Your part turns with a servo motor's 3 mm shaft and springs a thin ball bearing oval, which drives a strain wave gear. Zero is the part's end toward the motor.

The bearing's inner ring is 14 mm in bore and 3 mm wide, and sits from 4.3 to 7.3 mm. The rim round the bearing must move out by 0.25 mm on one axis and in by as much on the other; the bearing has 0.01 mm of radial clearance to take up first. Its cage leaves 15.4 mm free at the narrowest.

A 0.3 mm washer and a 7 mm circlip, 0.8 mm thick, keep the bearing on from the motor side. A key can reach the part only below 3 mm. Screw heads above start at 16.7 mm.

Torque is 0.045 N m, with peaks of 0.165 N m, at up to 8,500 rpm. Output play must stay tiny, so nothing may slip or rattle. We need 1,500 a year.

Any joint between shaft grip and oval would add play, so both are one piece of 42CrMo4. It is turned from pre-hardened bar and reamed. The oval is milled about that finished bore with 0.1 mm left on, then ground to within 0.004 mm, as milling alone would not hold its light press.

The oval's half axes are 7 mm plus and minus 0.255 mm: the 0.25 mm wave, and half the bearing's clearance. That makes it 14.51 x 13.49 mm, with the girth of a 14.005 mm circle, a light press in the ring.

A 15 mm head, 3 mm thick, stops the bearing on the far side and clears its cage by 0.2 mm. Toward the motor a 7 mm sleeve carries the circlip's groove. The groove starts at 3.1 mm, which gives the washer 0.1 mm of end play, so the clip always enters.

Two M2 set screws sit at 1.5 mm, 120° apart. At about 375 N each, their points hold 2 x 375 x 0.15 x 1.5 mm = 0.17 N m.

The model, in build123d:

```python
"""Cam. The oval's long axis is X; z = 0 is the hub's end, toward the motor."""

from build123d import *

edge = 0.2  # chamfer on plain edges
lead_in = 0.3  # chamfer on pilots, seats and thread starts
M2 = 2
wave = 0.25  # how far the rim round the bearing moves out on one axis and in on the other
ledge_z = 16
ledge_t = 1.5
base_z = 3  # the cam's hub stands this far out of the gear's housing, for fingers and key; the user sets it so within 0.2
seat_z = ledge_z + ledge_t
race_w = 1.8
ball_z = base_z + seat_z + race_w
hub_ball_z = 2.0
socket_depth = 1.8
hub_z = ball_z - hub_ball_z
cup_l = 18.1
boss_z = hub_z + socket_depth
cup_z = boss_z - cup_l
cam_d, flex_w, flex_inside_rim = 14, 3, 0.3  # flexible bearing 14 x 19 x 3, ordered to size for this wave
flex_play = 0.01  # its radial clearance, ordered within 0.005
cam_head_d, cam_head_h = 15, 3
motor_shaft_d, sleeve_d = 3, 7  # H7 bore
clip_t, clip_groove_d, clip_groove_w = 0.8, 6.7, 0.9  # DIN 471 for a 7 mm shaft
clip_play = 0.1  # end play of the keeper washer, which lies on the circlip
keeper_t = 0.3
set_screw_z = base_z / 2
set_screw_angles = (30, 150)
cam_r = cam_d / 2  # the mean of the oval's axes, js5: a light press that leaves the balls their clearance
cam_wave = wave + flex_play / 2
oval_z = cup_z + flex_inside_rim
clip_z = oval_z - keeper_t - clip_play - clip_t
cam_h = oval_z + flex_w + cam_head_h
UP = (Align.CENTER, Align.CENTER, Align.MIN)


def outline(*corners):
    """Points (radius, z) of a turned section, from corners (diameter, z) or (diameter, z, chamfer)."""
    points = [Vector(c[0] / 2, c[1]) for c in corners]
    out = []
    for k, (corner, p) in enumerate(zip(corners, points)):
        ends = (points[k - 1], points[(k + 1) % len(points)])
        out += [p + (q - p).normalized() * corner[2] for q in ends] if len(corner) > 2 else [p]
    return [(p.X, p.Y) for p in out]


def section(*corners):
    """The half section of a turned piece, ready to revolve about Z."""
    with BuildSketch(Plane.XZ) as sketch:
        with BuildLine():
            Polyline(*outline(*corners), close=True)
        make_face()
    return sketch.sketch


def circle_at(part, d, z):
    """The round edge of that diameter at that height."""
    return part.edges().filter_by(GeomType.CIRCLE).filter_by(lambda e: abs(e.radius - d / 2) < 1e-6 and abs(e.arc_center.Z - z) < 1e-6)


head_z = oval_z + flex_w
with BuildPart() as part:
    with BuildSketch(Plane.XY.offset(oval_z)):
        Ellipse(cam_r + cam_wave, cam_r - cam_wave)
    extrude(amount=flex_w)
    chamfer(part.edges().sort_by(Axis.Z)[0], lead_in)
    revolve(section(
        (0, 0), (sleeve_d, 0, lead_in), (sleeve_d, clip_z), (clip_groove_d, clip_z), (clip_groove_d, clip_z + clip_groove_w),
        (sleeve_d, clip_z + clip_groove_w), (sleeve_d, head_z), (cam_head_d, head_z), (cam_head_d, cam_h, edge), (0, cam_h)), Axis.Z)
    Hole(motor_shaft_d / 2, cam_h)
    chamfer(circle_at(part, motor_shaft_d, 0) + circle_at(part, motor_shaft_d, cam_h), lead_in)
    for angle in set_screw_angles:
        with Locations(Pos(0, 0, set_screw_z) * Rot(0, 0, angle) * Rot(0, 90, 0)):
            Cylinder(M2 / 2, sleeve_d, align=UP, mode=Mode.SUBTRACT)

result = part.part
```
